- Moving jaw of a sprung phone clamp; a finger lifts it and springs pull it down.
- Datum: the tops of the two posts on which it rests when empty, on the line through their centres. Sizes in mm.
- Posts: 8.2 square, centres 36.2 apart.
- A steel rod comes up through each post. Its 3 mm shank ends 2.5 above the datum, followed by 5.5 of M2.5 thread.
- Rubber pad, facing down: centred 12.8 forward, its base 7.9 above the datum. Its pocket is 36.4 x 10.2 and 5.4 deep, with an undercut groove for the last 1.4.
- The springs pull with 6 N together at rest and 22 N fully open. The phone's edge pushes back about 10 forward of the rods.
- When the clamp is folded away, parallel to a handle, the handle lies 5.9 behind the rods. The clamp can swing on until the jaw's back rests on the handle's rubber grip.
- 200,000 a year, used outdoors.

The phone pushes 10 mm in front of the rods, so each rod joint takes about 11 x 10 = 110 N mm of tilt. A bare M2.5 thread in plastic could work loose under that. Each rod's shank therefore sits 2.5 mm deep in a 3.05 mm seat. With 0.05 mm of play the seat can't take the tilt alone: its mouth and the thread, whose middle is 5.25 mm higher, hold the rod between them with about 110 / 5.25 = 21 N each. Over the thread that averages 21 / (2.5 x 5.5) = 1.5 MPa, which is little for PC-ABS. Two square feet, 7.9 mm high, give the depth for seat and thread, and match the posts below.

The jaw is a PC-ABS moulding with a 3 mm plate, 44.7 x 26.2 mm, whose back stays 5 mm behind the rods. The pad stretches over a rim of 38 x 11 mm with a 0.8 mm flange at each end. On top stands a tab 13.2 mm wide, 12.3 mm high and 2.8 mm thick. Five ribs on its front keep a damp finger from slipping at 22 N. Slides form the ribs and the flanges.

The model, in FreeCAD:

```python
"""Upper jaw, z up and forward along -y. The datum (post tops, on the line through their centres) is at y = -18.4, z = 83.5."""

import math
import FreeCAD as App
import Part
from FreeCAD import Vector

DRAFT, LONG_DRAFT = 1, 0.55
PLATE_Z = 17.5
PLATE_T = 3.5
PLATE_R = 6
CLAMP_BACK = -13.4
CLAMP_FRONT = -39.6
RAIL_X, RAIL_W, RAIL_R, RAIL_TOP = 18.1, 9.4, 2, 83.5  # the posts below: 9.4 square at their foot, they taper to 8.2 at the top
RAIL_Y = CLAMP_BACK - 0.3 - RAIL_W / 2
RAILS = [(s * RAIL_X, RAIL_Y) for s in (1, -1)]
JAW_W = 44.7
JAW_Z = 91.4
JAW_T = 3
PULL_W, PULL_H, PULL_T = 13.2, 12.3, 2.8
PULL_RIB_R, PULL_RIB_Z, PULL_RIB_PITCH, PULL_RIB_W = 0.55, 2.4, 1.9, (9.5, 9.5, 9.5, 9, 6)
PAD_Y = -31.2
RIM_W = 38
RIM_D = 11
RIM_H = 5.4
RIM_T = 1.4
RIM_LIP, RIM_LIP_T, RIM_LIP_X = 0.8, 1.4, 13  # the pad snaps over a flange round each end of the rim
GUIDE_D = 3
THREAD_D = 2.5
GUIDE_SINK = 2.5
JAW_HOLE = 9.5


def tan(a):
    return math.tan(math.radians(a))


def rect(width, depth, z):
    x, y = width / 2, depth / 2
    return Part.makePolygon(
        [Vector(-x, -y, z), Vector(x, -y, z), Vector(x, y, z), Vector(-x, y, z), Vector(-x, -y, z)]
    )


def rounded_rect(width, depth, z, front, back):
    x, y = width / 2, depth / 2
    up = Vector(0, 0, 1)
    return Part.Wire(
        [
            Part.makeLine(Vector(x, front - y, z), Vector(x, y - back, z)),
            Part.makeCircle(back, Vector(x - back, y - back, z), up, 0, 90),
            Part.makeLine(Vector(x - back, y, z), Vector(back - x, y, z)),
            Part.makeCircle(back, Vector(back - x, y - back, z), up, 90, 180),
            Part.makeLine(Vector(-x, y - back, z), Vector(-x, front - y, z)),
            Part.makeCircle(front, Vector(front - x, front - y, z), up, 180, 270),
            Part.makeLine(Vector(front - x, -y, z), Vector(x - front, -y, z)),
            Part.makeCircle(front, Vector(x - front, front - y, z), up, 270, 360),
        ]
    )


def drafted_block(width, depth, height, taper):
    """A sharp-cornered block on z = 0 that narrows upwards by the taper."""
    d = height * tan(taper)
    return Part.makeLoft([rect(width, depth, 0), rect(width - 2 * d, depth - 2 * d, height)], True, True)


def drafted_round(width, depth, height, taper, front, back):
    """A block with round corners on z = 0 that narrows upwards by the taper."""
    d = height * tan(taper)
    foot = rounded_rect(width, depth, 0, front, back)
    head = rounded_rect(width - 2 * d, depth - 2 * d, height, front - d, back - d)
    return Part.makeLoft([foot, head], True, True)


def pad_rim():
    """The flanged wall over which a pad is stretched."""
    wall = drafted_round(RIM_W, RIM_D, RIM_H, LONG_DRAFT, 3, 3)
    lip_r = 3 + RIM_LIP
    flange = drafted_round(RIM_W + 2 * RIM_LIP, RIM_D + 2 * RIM_LIP, RIM_LIP_T, 20, lip_r, lip_r)
    flange = flange.cut(drafted_block(2 * RIM_LIP_X, 2 * RIM_D, RIM_LIP_T, -20))
    flange = flange.translated(Vector(0, 0, RIM_H - RIM_LIP_T))
    hollow = drafted_round(
        RIM_W - 2 * RIM_T, RIM_D - 2 * RIM_T, RIM_H, -LONG_DRAFT, 3 - RIM_T, 3 - RIM_T
    )
    return wall.fuse(flange).cut(hollow)


bore = THREAD_D

top = JAW_Z + JAW_T
post = RAIL_W - 2 * (RAIL_TOP - PLATE_Z - PLATE_T) * tan(LONG_DRAFT)

above = Part.makeBox(2 * JAW_W, 2 * JAW_W, 10, Vector(-JAW_W, RAIL_Y - JAW_W, top))
above.rotate(Vector(0, RAIL_Y, top), Vector(1, 0, 0), LONG_DRAFT)
jaw = drafted_round(JAW_W, CLAMP_BACK - CLAMP_FRONT, JAW_T + 1, DRAFT, PLATE_R, JAW_T)
jaw = jaw.translated(Vector(0, (CLAMP_FRONT + CLAMP_BACK) / 2, JAW_Z)).cut(above)
top_face = max(jaw.Faces, key=lambda f: f.CenterOfMass.z)
jaw = jaw.makeFillet(JAW_T - 0.6, top_face.Edges)

for x, y in RAILS:
    leg = drafted_round(post, post, JAW_Z - RAIL_TOP, -LONG_DRAFT, RAIL_R - 0.5, RAIL_R - 0.5)
    jaw = jaw.fuse(leg.translated(Vector(x, y, RAIL_TOP)))
rim = pad_rim().rotated(Vector(0, 0, 0), Vector(0, 1, 0), 180)
jaw = jaw.fuse(rim.translated(Vector(0, PAD_Y, JAW_Z)))

r = PULL_W / 2
y = RAIL_Y - PULL_T
left = Vector(-r, y, top + PULL_H - r)
right = Vector(r, y, top + PULL_H - r)
sides = Part.makePolygon([left, Vector(-r, y, top - 1), Vector(r, y, top - 1), right])
arch = Part.Arc(right, Vector(0, y, top + PULL_H), left).toShape()
pull = Part.Face(Part.Wire(sides.Edges + [arch])).extrude(Vector(0, 2 * PULL_T, 0))
blade = drafted_block(PULL_W, PULL_T, PULL_H + 1, LONG_DRAFT)
pull = pull.common(blade.translated(Vector(0, RAIL_Y, top - 0.5)))
jaw = jaw.fuse(pull)
for k, width in enumerate(PULL_RIB_W):
    rib = Part.makeCylinder(
        PULL_RIB_R,
        width,
        Vector(-width / 2, RAIL_Y - PULL_T / 2 + 0.15, top + PULL_RIB_Z + k * PULL_RIB_PITCH),
        Vector(1, 0, 0),
    )
    jaw = jaw.fuse(rib)

for d, depth in ((GUIDE_D + 0.05, GUIDE_SINK), (bore, JAW_HOLE)):  # seats and threads for the rods
    for x, y in RAILS:
        jaw = jaw.cut(Part.makeCylinder(d / 2, depth, Vector(x, y, RAIL_TOP)))

result = jaw.removeSplitter()
Part.show(result)
```
